We build our own outrunner motors and need the rotating top that joins magnet ring, shaft and propeller. Set z = 0 at the top of the magnet ring, on the motor's axis.

The ring has a 65.5 mm bore and is 68 mm outside; its magnets end 4 mm below the top. The stator's winding reaches up to z = -2 and out to radius 29.3, its iron up to z = -5 and out to radius 31. A fixed bearing tube, 22 mm across, ends at z = 0. The shaft is 10.03 mm where it's pressed in, and its 13 mm head rests on the top face at z = 7. The propeller's hub sits there too, with four M3 screws at (±4.5, ±10.5).

It turns at up to 5000 rpm either way, passes 1.7 N m and 63 N of lift, and should pull air up through the winding, as nothing else cools it. We need 400 a year.

The winding needs air and the torque needs a path from ring to hub, so the spokes do both jobs. Eight straight vanes, 3 mm thick, join a 31 mm boss to the rim and work as a fan in either direction. Air leaves by two grooves, each 1.2 mm high. The pockets reach radius 31 and the grooves cut in to radius 30, so they open into each other.

The torque is 55 N at the rim, about 7 N a vane. Over 15 mm that bends a vane, 4.8 mm high at the boss, by roughly 15 MPa. A 1.2 mm lid closes the top.

Aluminium 6061 keeps the rotor light. The piece is turned, then its pockets are milled from below. A 65.45 mm spigot, 3 mm deep, centres the ring and stops short of the magnets. The vanes start at z = -1, 1 mm above the winding, and the boss at z = 1, clear of the bearing tube. That leaves 6 mm for press fit and threads.

The part in build123d (millimetres):

```python
"""Bell. The top of the magnet ring, the brief's z = 0, lies at z = 31 here."""

from build123d import *

BOND = 0.1  # the spigot's bonded seat has half of this as play
STATOR_D = 62
BEARING = (8, 16, 5)
BEARING_Z = (8.5, 26)
BASE_TOP = BEARING_Z[1] + BEARING[2]
CAN_D = 68
CAN_BORE = 65.5
LID_D = 69
BELL_TOP = 38
BELL_BOSS = 31
BELL_SPIGOT = 3
BELL_GROOVES, GROOVE_W, GROOVE_D = (33.2, 35.6), 1.2, 60
VANES, VANE_T, VANE_R, VANE_Z, FAN_EYE = 8, 3, 2.1, 30, 36  # the bell is a fan that blows out through its grooves
SHAFT_SEAT = 10
HUB_SCREWS = [(x, y) for x in (-4.5, 4.5) for y in (-10.5, 10.5)]
BASE = (Align.CENTER, Align.CENTER, Align.MIN)
CUT = Mode.SUBTRACT


def posts(d, points, z0, z1, mode=Mode.ADD):
    with Locations([(x, y, z0) for x, y in points]):
        Cylinder(d / 2, z1 - z0, align=BASE, mode=mode)


def outline(corners, plane=Plane.XY):
    """A sketch through corners (x, y) or (x, y, radius)."""
    with BuildSketch(plane) as sketch:
        with BuildLine():
            Polyline([c[:2] for c in corners], close=True)
        make_face()
        for x, y, r in (c for c in corners if len(c) > 2):
            fillet(sketch.vertices().sort_by_distance((x, y, 0))[0], r)
    return sketch.sketch


def spin(profile, axis=Axis.Z, mode=Mode.ADD):
    """Revolves a profile of (radius, place along the axis)."""
    revolve(outline(profile, Plane(axis.position, x_dir=Plane(axis.position, z_dir=axis.direction).x_dir,
                                   z_dir=Plane(axis.position, z_dir=axis.direction).x_dir.cross(axis.direction))), axis, mode=mode)


BELL_OUTSIDE = [(LID_D / 2 - 0.3, BELL_TOP), (LID_D / 2, BELL_TOP - 0.3), (LID_D / 2, BELL_GROOVES[1] + GROOVE_W), (CAN_D / 2, BELL_GROOVES[1] + GROOVE_W),
                (CAN_D / 2, BASE_TOP), ((CAN_BORE - BOND / 2) / 2, BASE_TOP), ((CAN_BORE - BOND / 2) / 2, BASE_TOP - BELL_SPIGOT + 0.4), (CAN_BORE / 2 - 0.4, BASE_TOP - BELL_SPIGOT)]
FAN_TOP, BELL_FOOT = BELL_GROOVES[1] + GROOVE_W, BASE_TOP + 1


def fan_pockets():
    with BuildSketch() as pockets:
        Circle(STATOR_D / 2)
        Circle(BELL_BOSS / 2, mode=CUT)
        with PolarLocations(STATOR_D / 4, VANES):
            Rectangle(STATOR_D / 2 + 2, VANE_T, mode=CUT)
        fillet(pockets.vertices(), VANE_R)
    return pockets.sketch


with BuildPart() as bell:
    spin([*BELL_OUTSIDE, (STATOR_D / 2, BASE_TOP - BELL_SPIGOT), (STATOR_D / 2, VANE_Z), (FAN_EYE / 2, VANE_Z), (FAN_EYE / 2, BELL_FOOT),
          (SHAFT_SEAT / 2, BELL_FOOT), (SHAFT_SEAT / 2, BELL_TOP)])
    extrude(fan_pockets(), FAN_TOP, dir=(0, 0, 1), mode=CUT)
    for z in BELL_GROOVES:
        spin([(GROOVE_D / 2, z), (LID_D, z), (LID_D, z + GROOVE_W), (GROOVE_D / 2, z + GROOVE_W)], mode=CUT)
    posts(3, HUB_SCREWS, BASE_TOP, BELL_TOP, CUT)

result = bell.part
```
